Two folding blades must be held on a drone's lift motor, at 480 hubs a year. The hub sits flat on the motor, is centred on a shaft head 15.9 mm across and 3 mm high, and is held by four M4 screws at ±11 mm in both directions. Each blade root is 32 mm across and, with its washers, fills a 13 mm gap under a separate 3 mm top plate. It turns on a shoulder bolt 36 mm from the axis, with an 8 mm shoulder and 11 mm of M6 thread. The same bolt passes through the plate, so the two bores must agree.

At 4,000 rpm a 120 g blade, with its mass about 0.2 m from the axis, pulls outward with some 4.2 kN. The blades fold back a little past square and must be stopped there. Spray and dust are constant.

Blade pull governs. The bolt shares it between hub and top plate, and the hub, nearer the blade, takes about 2.3 kN. Its 8 mm seat is 4 mm deep, so the bearing stress is 2,300 / (8 × 4) = 72 MPa, renewed at every flight. I choose 7075-T6 so the seats keep their size, and mill the hub from solid. Bare 7075 pits in constant spray, so the hub is anodised after milling, and the seats must measure H7 with the coating on.

Both seats are bored to H7 and held within a 0.05 mm position zone, because both bolts must also enter the plate. Below each seat 11 mm is left for the M6 thread, which makes the arms 15 mm thick. They run 15 mm past the bolts, to 102 mm overall.

A middle block rises a further 13 mm and sets the blade gap, so tightening the M4 screws never clamps the blades. It is 38.6 mm long, which leaves 0.7 mm to each round blade root, and its corners stop the folded blades. A 16 mm through bore centres the hub on the shaft head.

The model, in build123d:

```python
"""Propeller hub."""

import math
from build123d import *

CLEAR = {3: 3.4, 4: 4.5, 5: 5.5, 6: 6.6}  # ISO 273 medium clearance holes
SHAFT_HEAD = (16, 3)
PIVOT_R = 36
HUB_END = 15
HUB_BOSS = (38.6, 34)
HUB_T = 15
HUB_GAP = 13
HUB_SCREW = 11
PIVOT_D = 8
PIVOT_SEAT = 4
SIDES = (-1, 1)


def both_sides(half):
    """An outline from its right half."""
    return [*half, *((-p[0], *p[1:]) for p in reversed(half))]


def outline(corners, inset=0):
    """A face through corners (x, y) or (x, y, radius), drawn in all round by inset."""
    points = [Vector(*c[:2]) for c in corners]
    turn = math.copysign(1, sum(a.cross(b).Z for a, b in zip(points, points[1:] + points[:1])))
    stretches = []
    for k, corner in enumerate(corners):
        come, go = (points[k] - points[k - 1]).normalized(), (points[(k + 1) % len(points)] - points[k]).normalized()
        tip = points[k] + Vector(0, 0, turn).cross(come + go) * (inset / (1 + come.dot(go)))
        half = math.atan2(come.cross(go).Z, come.dot(go)) / 2
        radius = corner[2] - inset * math.copysign(1, half * turn) if len(corner) > 2 and corner[2] else 0
        reach = radius * abs(math.tan(half))
        stretches.append([tip - come * reach, tip + (go - come).normalized() * radius * (1 / math.cos(half) - 1), tip + go * reach] if radius > 0 else [tip])
    edges = []
    for here, after in zip(stretches, stretches[1:] + stretches[:1]):
        if len(here) == 3:
            edges.append(Edge.make_three_point_arc(*here))
        if (after[0] - here[-1]).length > 1e-6:
            edges.append(Edge.make_line(here[-1], after[0]))
    face = Face(Wire(edges))
    return face if face.normal_at().Z > 0 else -face


HUB_SCREWS = [(u * HUB_SCREW, v * HUB_SCREW) for u in SIDES for v in SIDES]


def hub_plan():
    with BuildSketch() as plan:
        add(outline(both_sides([(HUB_BOSS[0] / 2, -HUB_BOSS[1] / 2, 10), (PIVOT_R + HUB_END, -HUB_END, 12), (PIVOT_R + HUB_END, HUB_END, 12), (HUB_BOSS[0] / 2, HUB_BOSS[1] / 2, 10)])))
        with Locations(*HUB_SCREWS):
            Circle(CLEAR[4] / 2, mode=Mode.SUBTRACT)
    return plan.sketch


with BuildPart() as hub:
    extrude(hub_plan(), HUB_T)
    with BuildSketch(Plane.XY.offset(HUB_T)):
        RectangleRounded(*HUB_BOSS, 3)  # its corners stop the blades
        with Locations(*HUB_SCREWS):
            Circle(CLEAR[4] / 2, mode=Mode.SUBTRACT)
    extrude(amount=HUB_GAP)
    Hole(SHAFT_HEAD[0] / 2)
    with Locations((-PIVOT_R, 0, HUB_T), (PIVOT_R, 0, HUB_T)):
        CounterBoreHole(6 / 2, PIVOT_D / 2, PIVOT_SEAT)

result = hub.part
```
